- Needed: 20,000 a year, to carry a servo motor's encoder and keep the motor's heat from it.
- Datum: the rear shield's flat face, rearward positive; angles from horizontal.
- Rear shield: 28 mm bore, three M3 threads on 56 mm at 90, 210 and 330°. It runs near 90 °C.
- Encoder cover behind: flange 94 mm, mouth bore 73 mm, three M3 screws on 87 mm at 30, 150 and 270° that pass through to the shield.
- Both joints are sealed by 77 × 1.5 O-rings, to IP65.
- Encoder's leaf spring: two M3 screws on 46 mm at 0 and 180°, seat at +7.2. The encoder weighs 60 g and is rated to 105 °C.
- An 18 mm shaft turns through the middle, up to +4.

Heat decides the material: glass-filled PBT conducts hundreds of times less than aluminium and stays stiff at 90 °C. It is injection moulded, parted at the front face.

The plate is 3.5 mm thick. Each face has a groove 1.15 mm deep, which squeezes the 1.5 mm cord by 23% and leaves 1.2 mm of plastic between the two. The cover's screws pass outside the rings and the plate's own screws inside, so no screw hole needs sealing.

A 27.8 mm collar centres the plate in the shield, and a 72.8 mm rim centres the cover, each with 0.1 mm a side. The 19.2 mm bore clears the shaft by 0.6 mm.

Two 8 mm bosses rise to the leaf spring's seat. They take pressed-in M3 inserts, because plastic threads would wear at each encoder change. Apart from the shaft and the encoder's thin leads, no metal then links encoder case and shield.

CAD program (build123d, mm):

```python
"""Barrier plate. Carries the encoder and keeps the heat of stator and brake from it; an O-ring lies in each face."""

from math import cos, radians, sin, tan
from build123d import *

SHIELD_REAR = 146
COVER_FRONT = 149.5
CORD = 1.5
RING_GROOVE_W = 2
RING_GROOVE_DEPTH = 1.15
DRAFT = 1
LEAD_IN = 0.5
CLEARANCE = {3: 3.4, 4: 4.5, 5: 5.5}
REAR_THROAT_D = 28
PLATE_T = COVER_FRONT - SHIELD_REAR
PLATE_RING_BORE = 77  # of its O-rings
PLATE_PILOT_H, PLATE_PILOT_T = 2.5, 2
PLATE_BORE, PLATE_COLLAR_H = 19.2, 2
PLATE_CIRCLE = 56
PLATE_ANGLES = (90, 210, 330)
COVER_FLANGE_D = 94
COVER_MOUTH_D = 73
COVER_CIRCLE, COVER_ANGLES = 87, (30, 150, 270)
ENCODER_AT = 153.5
MOUNT_CIRCLE = 46
MOUNT_ANGLES = (0, 180)
MOUNT_T = 0.3
MOUNT_AT = ENCODER_AT - MOUNT_T
MOUNT_BOSS_D, MOUNT_INSERT_D, MOUNT_INSERT_L = 8, 4, 4
DOWN = (Align.CENTER, Align.CENTER, Align.MAX)


def lean(depth, angle=DRAFT):
    return depth * tan(radians(angle))


def polar(radius, angle):
    return radius * cos(radians(angle)), radius * sin(radians(angle))


def on_circle(diameter, angles, z=0):
    return [(*polar(diameter / 2, a), z) for a in angles]


def half_section(*points):
    """The outline to revolve about Z, through points (r, z) or (r, z, corner radius)."""
    with BuildSketch(Plane.XZ) as section:
        Polygon(*[p[:2] for p in points], align=None)
        for r, z, radius in (p for p in points if len(p) == 3):
            fillet(section.vertices().sort_by_distance((r, z, 0))[0], radius)
    return section.sketch


bore, rim, pilot, collar = PLATE_BORE / 2, COVER_FLANGE_D / 2, COVER_MOUTH_D / 2 - 0.1, REAR_THROAT_D / 2 - 0.1
inner, boss = PLATE_RING_BORE / 2 + (CORD - RING_GROOVE_W) / 2, MOUNT_AT - COVER_FRONT
with BuildPart() as plate:
    # A collar centres it in the rear shield, and a rim centres the cover on it
    revolve(half_section(
        (bore + LEAD_IN, 0), (collar - PLATE_PILOT_T - 0.1, 0), (collar - PLATE_PILOT_T, -PLATE_COLLAR_H), (collar - LEAD_IN, -PLATE_COLLAR_H),
        (collar - lean(PLATE_COLLAR_H), LEAD_IN - PLATE_COLLAR_H), (collar, 0),
        (rim, 0), (rim - lean(PLATE_T), PLATE_T), (pilot, PLATE_T), (pilot - lean(2), PLATE_T + PLATE_PILOT_H - LEAD_IN),
        (pilot - LEAD_IN, PLATE_T + PLATE_PILOT_H), (pilot - PLATE_PILOT_T, PLATE_T + PLATE_PILOT_H), (pilot - PLATE_PILOT_T - 0.1, PLATE_T, 0.5),
        (bore + lean(3), PLATE_T), (bore, LEAD_IN)), Axis.Z)
    for z in (0, PLATE_T - RING_GROOVE_DEPTH):
        with BuildSketch(Plane.XY.offset(z)):
            Circle(inner + RING_GROOVE_W)
            Circle(inner, mode=Mode.SUBTRACT)
        extrude(amount=RING_GROOVE_DEPTH, mode=Mode.SUBTRACT)
    # Bosses for the encoder's mount
    with Locations(*on_circle(MOUNT_CIRCLE, MOUNT_ANGLES, PLATE_T + boss)):
        Cone(MOUNT_BOSS_D / 2 + lean(boss), MOUNT_BOSS_D / 2, boss, align=DOWN)
        Cylinder(MOUNT_INSERT_D / 2, MOUNT_INSERT_L + 1.5, align=DOWN, mode=Mode.SUBTRACT)
    with Locations(*on_circle(COVER_CIRCLE, COVER_ANGLES), *on_circle(PLATE_CIRCLE, PLATE_ANGLES)):
        Hole(CLEARANCE[3] / 2)

result = plate.part
```
